A model kart's driver figure grips the steering wheel, and this piece fills the right sleeve from glove to shoulder. Measure from the grip on the wheel's rim, along a line that runs back to the shoulder. The glove's socket opens 11 mm along, 9.1 mm across and 5.5 mm deep. The torso's shoulder is a flat on the inboard side that crosses the line at 113 mm, inclined 17 degrees to it. A cloth sleeve 0.5 mm thick covers the arm. The engine's head, at about 120 °C, comes nearest 83 mm along, 38 mm below and 14 mm outboard of the line. The arm carries only itself. We need 3,000 a year.

The arm only has to hold a shape, so it is a hollow ABS blow moulding with a 1.5 mm wall, which keeps it light. ABS also takes glue at the hand and shoulder.

The body flows through oval sections. It swells to about 42 x 38 mm at the elbow, which hangs below the grip line as a bent arm does, and slims toward the wrist. All of it is drawn 0.5 mm inside the sleeve's outer shape, and the shoulder is cut flat to sit against the torso through the cloth.

The wrist ends in a 9 mm peg, 5 mm long, for the glove. The peg is hollow and doubles as the blowing neck, so no other hole shows.

Near the engine the sleeve passes about 2 mm from the head. ABS softens at around 100 °C, so this spot needs a heat test; only the cloth and air shield it.

The model, in FreeCAD:

```python
"""Right arm."""

from math import cos, pi, sin
import FreeCAD as App
import Part
from FreeCAD import Vector

CLOTH = 0.5
SKIN = 1.5
ARM = [(11, -10, 9, 9), (21, -27, 8, 14), (34, -43, 1, 18), (48, -51, -8, 19.5), (64, -50, -12, 16.5), (82, -45, -9, 13.5), (98, -40, -8, 11.5), (108, -36, -11, 9), (113, -30, -17, 5)]
WRIST_PEG = (9, 5)
SHOULDER_FLAT = App.Placement(Vector(98, 0, 4.5), App.Rotation(Vector(0, 0, 1), Vector(0.3, 0, 1)))


def closed_spline(points):
    curve = Part.BSplineCurve()
    curve.interpolate(Points=points, PeriodicFlag=True, Parameters=[float(k) for k in range(len(points) + 1)])
    return Part.Wire([curve.toShape()])


def flowing(rows, wall=0, fullness=2.2):
    """A smooth body along x through oval sections; with a wall, the room inside it."""
    spokes = [(sin(t), -cos(t), (abs(sin(t)) ** fullness + abs(cos(t)) ** fullness) ** (-1 / fullness)) for t in (k * pi / 12 for k in range(24))]
    rings = [[Vector(x, (y0 + y1 + (y1 - y0) * u * r) / 2, v * r * half) for u, v, r in spokes] for x, y0, y1, half in rows]
    body = Part.makeLoft([closed_spline(ring) for ring in rings], True, False, False, 8)
    if wall:
        room = body.makeOffsetShape(-wall, 0.0001, inter=True, join=2)
        body = Part.Solid(room.Shells[0])
    return body


def slimmed(rows, cloth):
    return [(x, y0 + cloth, y1 - cloth, half - cloth) for x, y0, y1, half in rows]


def arm_shape(cloth=CLOTH, wall=0):
    above_flat = Part.makeBox(400, 400, 100, Vector(-200, -200, -cloth - wall))
    above_flat.Placement = SHOULDER_FLAT.multiply(above_flat.Placement)
    past_end = Part.makeBox(50, 200, 200, Vector(ARM[-1][0] - cloth - wall, -100, -100))
    return flowing(slimmed(ARM, cloth), wall).cut(above_flat).cut(past_end)


def arm_body(wall=0):
    wrist = Part.makeCylinder(WRIST_PEG[0] / 2 - wall, WRIST_PEG[1] + 2, Vector(ARM[0][0] + 2, 0, 0), Vector(-1, 0, 0))
    body = arm_shape(CLOTH, wall).fuse(wrist)
    if wall:
        foot = (WRIST_PEG[0] - wall) / 2
        cone = Part.makeCone(foot, foot - 1, 1, Vector(ARM[0][0] + wall, 0, 0), Vector(-1, 0, 0))
        body = body.fuse(cone)
    return body


result = arm_body().cut(arm_body(SKIN))
Part.show(result)
```
